Closes the rear of a switch housing, guides two pushers and leads light from an LED. Sizes in mm from the housing's rear end, forward.

- Housing: bore 16.6; side recesses 5.7 wide, to radius 9.55, 1.2 deep; four rim notches 4.6 wide, the first 15° above left, seen from the front. Tracks top and bottom, 3.6 wide, radius 9.35 narrowing to 9.17, lead to windows 3 wide whose rear edges lie at 7.05 and front edges at 8.5.
- Pushers, left and right: stems 2.9 wide, radius 5.5 to 8.05. Their tongues, outside that, end at 6.1; allow 4.6 of travel, then hold them.
- Cam lobe: sweeps radius 6.3 to 7.7, down to 2.4.
- Rotor tail: ends at 6, bore 9. Its two spring fingers hook outward by 0.6 and must not bend in.
- LED needs an 8 opening; a 7 beam stays clear.
- Fitted last from behind, without tools; 100,000 a year.

Tool-free fitting means snaps. Two arms, 1 mm thick at the root, reach forward 6 mm to barbs that overlap the windows by 0.4 mm. Bending strain is about 1.5 × 1 × 0.4 / 6² = 1.7%, acceptable once for glass-filled nylon, which keeps the guide stiff.

A flange 1.2 mm thick fills the recesses, and two tabs in the rim's notches key it. Its ears stop the pushers' tongues after 4.9 mm. Bosses lengthen the slots to 2.2 mm, ending 0.2 mm behind the cam lobe. Each slot has 0.1 mm of play a side and a lead-in.

The middle is a light tube: 8 mm bore at the LED, 7 mm at the front. It enters the rotor's tail with an outside diameter of 8.6 mm, 0.2 mm inside the fingers. They would have to bend in 0.6 mm to unhook, so the tube locks them. The plastic is white, to pass light on.

The model, in build123d:

```python
"""Rear guide. Front toward +z, top toward +y. The housing's rear end lies at z = -17, so a place in the brief is z + 17."""

from math import radians, tan
from build123d import *

DRAFT = 0.6
CORE_DRAFT = 1.8
PLAY = 0.1
BARB = 0.45
BARB_L = 1.3
END_Z = -17
NOTCH_W, NOTCH_ANGLE = 4.6, 165
CAM_BORE_R = 8.3
RECESS_R, RECESS_Z, CATCH_Z, CATCH_W = 9.55, -15.8, -9.8, 3  # for the rear guide
LIGHT_R = 3.5
TAIL_BORE_R = 4.5
TAIL_Z = -11
CAM_Z = -9.5
LOBE_H = 5.1
PUSHER_W, STEM_IN_R, STEM_R, STEM_LEAD = 2.9, 5.5, 8.05, 0.35
GUIDE_BORE_R, BOSS_Z, BOSS_W, TAB_R = 4, CAM_Z - LOBE_H - 0.2, 5.5, 9.9
LOCK_R, LOCK_Z = TAIL_BORE_R - 2 * PLAY, -8.8  # tube behind the rotor's fingers: they can't unhook once it is in
GUIDE_ARM_R, GUIDE_ARM_T = 9.05, 1


def lean(height, angle=DRAFT):
    return abs(height) * tan(radians(angle))


def section(*corners, plane=Plane.XZ):
    """An outline through (r, z) corners; a third number rounds that corner."""
    with BuildSketch(plane) as outline:
        Polygon(*[corner[:2] for corner in corners], align=None)
        for r, z, radius in (corner for corner in corners if len(corner) == 3):
            fillet(outline.vertices().sort_by_distance((r, z, 0))[0], radius)
    return outline.sketch


def blade(r, length, width, corner, start, end, angle=DRAFT):
    """A rounded bar at radius r that narrows by its draft from z = start to z = end."""
    with BuildPart() as bar:
        for z, less in ((start, 0), (end, 2 * lean(end - start, angle))):
            with BuildSketch(Plane.XY.offset(z)), Locations((r, 0)):
                RectangleRounded(length - less, width - less, corner)
        loft(ruled=True)
    return bar.part


arm_r, tip_z = GUIDE_ARM_R + lean(CATCH_Z - RECESS_Z), CATCH_Z + BARB_L - PLAY
slot_r, slot_l, slot_w = (STEM_IN_R + STEM_R) / 2, STEM_R - STEM_IN_R + 2 * PLAY, PUSHER_W + 2 * PLAY
with BuildPart() as arm:
    extrude(section((GUIDE_ARM_R - GUIDE_ARM_T, RECESS_Z), (GUIDE_ARM_R, RECESS_Z), (arm_r, CATCH_Z), (arm_r + BARB, CATCH_Z),
                    (arm_r + BARB, CATCH_Z + 0.2), (arm_r - 0.1, tip_z), (arm_r - 0.75, tip_z)), CATCH_W, both=True)
    add(blade(GUIDE_ARM_R, 4, CATCH_W + PLAY, 0.2, RECESS_Z, tip_z, CORE_DRAFT), mode=Mode.INTERSECT)
with BuildPart() as guide:
    # Flange with four ears, keyed by two tabs in the notches of the rim
    with BuildSketch(Plane.XY.offset(END_Z)):
        Circle(RECESS_R - PLAY)
        Rectangle(2 * RECESS_R, BOSS_W, mode=Mode.INTERSECT)
        Rectangle(CATCH_W + PLAY, 2 * GUIDE_ARM_R)
        Circle(CAM_BORE_R - 2 * PLAY)
        with PolarLocations(TAB_R - 1.5, 2, NOTCH_ANGLE):
            RectangleRounded(3, NOTCH_W - 2 * PLAY, 0.3)
        Circle(TAB_R, mode=Mode.INTERSECT)
    extrude(amount=RECESS_Z - END_Z)
    # Bosses, and slots with a lead-in for the pushers
    with BuildSketch(Plane.XY.offset(RECESS_Z)):
        Circle(CAM_BORE_R - 2 * PLAY)
        Rectangle(2 * CAM_BORE_R, BOSS_W, mode=Mode.INTERSECT)
    extrude(amount=BOSS_Z - RECESS_Z)
    with BuildSketch(Plane.XY.offset(END_Z)), PolarLocations(slot_r, 2):
        Rectangle(slot_l, slot_w)
    extrude(amount=BOSS_Z - END_Z, mode=Mode.SUBTRACT)
    with BuildSketch(Plane.XY.offset(BOSS_Z)), PolarLocations(slot_r, 2):
        Rectangle(slot_l + 2 * STEM_LEAD, slot_w + 2 * STEM_LEAD)
    extrude(amount=-STEM_LEAD, taper=45, mode=Mode.SUBTRACT)
    # Light tube, which locks the rotor's fingers; its mouth takes the LED
    revolve(section((0, RECESS_Z), (GUIDE_BORE_R + 1, RECESS_Z), (GUIDE_BORE_R + 0.95, BOSS_Z + 1), (LOCK_R + 0.03, TAIL_Z - 0.6),
                    (LOCK_R, LOCK_Z - 0.5), (LOCK_R - 0.2, LOCK_Z), (0, LOCK_Z)))
    revolve(section((0, END_Z), (GUIDE_BORE_R, END_Z), (GUIDE_BORE_R - 0.03, BOSS_Z + 0.5), (LIGHT_R + 0.04, TAIL_Z - 1),
                    (LIGHT_R, LOCK_Z), (0, LOCK_Z)), mode=Mode.SUBTRACT)
    # Two snap arms
    with PolarLocations(0, 2, 90):
        add(arm.part)

result = guide.part
```
